An idler gear in a robot's arm turns on a fixed pin, held between the arm's plate and its case. Depths are measured from the plate's inner face into the arm.

1. The plate is aluminium, 5 thick, with a 12 mm hole. The pin stays in it when the case comes off.
2. The case has a 12 mm blind hole from depth 31 to 34.5. It is pushed over the pin's end last.
3. The gear lies from 19.8 to 29.8, on a 12 mm drawn-cup needle bearing without an inner ring.
4. A shim 12 x 18 x 1 lies on each side of the gear, with 0.2 mm of play at each.
5. Both meshes push the same way: 2,670 N together at peak torque.
6. It runs in oil. Twenty pins a year.

The needles roll directly on this pin, so its surface has to be as hard as a bearing race while its core stays tough. That points to 16MnCr5, turned, case-hardened and then ground on race and seat.

The race is 11.97 across, so the needles turn freely and the case slides on. It ends at depth 34, half a millimetre short of the hole's bottom, so the case closes on the plate and never on the pin. The other end is 12.04 and is pressed into the plate.

Between them a 15 mm collar runs from the plate to depth 18.6. Its shoulder stops the shim and sets the gear's play. In a square corner the grinding wheel leaves a radius, which would hold the shim and the plate off the collar's faces and eat into the play. So race and seat each meet the collar in an undercut 0.8 mm wide and 0.2 deep. The one on the race lies under the shim, clear of the needles, and is narrower than the shim, which therefore can't drop into it. The one on the seat leaves 3.7 of the plate's 5 mm to grip the pin.

Taken as a beam between the case's hole and the plate, the pin carries 2,670 × 7.7 × 24.8 / 32.5 = 15.7 N m under the gear. On the 11.97 section that is 93 MPa. The race's undercut is 11.57 across and carries at most 2,670 × 7.7 × 19.4 / 32.5 = 12.3 N m, which is 81 MPa before the notch's own rise.

The model, in CadQuery:

```python
"""Idler pin. The plate's inner face lies on z = 0 and the arm's inside at -z; the X constants count outward from the robot's middle."""

import cadquery as cq

LIGHT_PRESS = 0.04
END_PLAY = 0.2
ROLLER_SHIM = (18, 1)
ARM_PLATE_X = 226
ARM_PLATE_T = 5
ARM_ROOT_X = 190
ARM_END_FLOOR = 5
WHEEL_GEAR_W, IDLER_BEARING, IDLER_COLLAR, IDLER_SEAT = 10, (12, 16, 10), 15, 3.5  # HK1210; the depth of the pin's seat in the case

ROOT_FLOOR_X = ARM_ROOT_X + ARM_END_FLOOR
WHEEL_GEAR_X = ROOT_FLOOR_X + ROLLER_SHIM[1] + END_PLAY  # inner face of the three gears; the idler has a shim on each side
IDLER_PIN_Z = (ROOT_FLOOR_X - IDLER_SEAT + 0.5 - ARM_PLATE_X, WHEEL_GEAR_X + WHEEL_GEAR_W + END_PLAY + ROLLER_SHIM[1] - ARM_PLATE_X)  # its end in the case, and its shoulder
IDLER_PIN_DS = (IDLER_BEARING[0] - 0.03, IDLER_BEARING[0] + LIGHT_PRESS)  # the needles' race, and the end that is pressed into the plate
IDLER_PIN_RELIEF = (0.8, 0.2)  # width and depth of the grinding undercuts at the collar; narrower than the shim

end, shoulder = IDLER_PIN_Z
race, seat = [d / 2 for d in IDLER_PIN_DS]
wide, deep = IDLER_PIN_RELIEF

pin = (
    cq.Workplane("XZ")
    .polyline([
        (0, end), (race, end), (race, shoulder - wide), (race - deep, shoulder - wide), (race - deep, shoulder), (IDLER_COLLAR / 2, shoulder),
        (IDLER_COLLAR / 2, 0), (seat - deep, 0), (seat - deep, wide), (seat, wide), (seat, ARM_PLATE_T), (0, ARM_PLATE_T),
    ])
    .close()
    .revolve(360, (0, 0, 0), (0, 1, 0))
    .faces("<Z or >Z")
    .edges()
    .chamfer(0.5)
)

result = pin
```
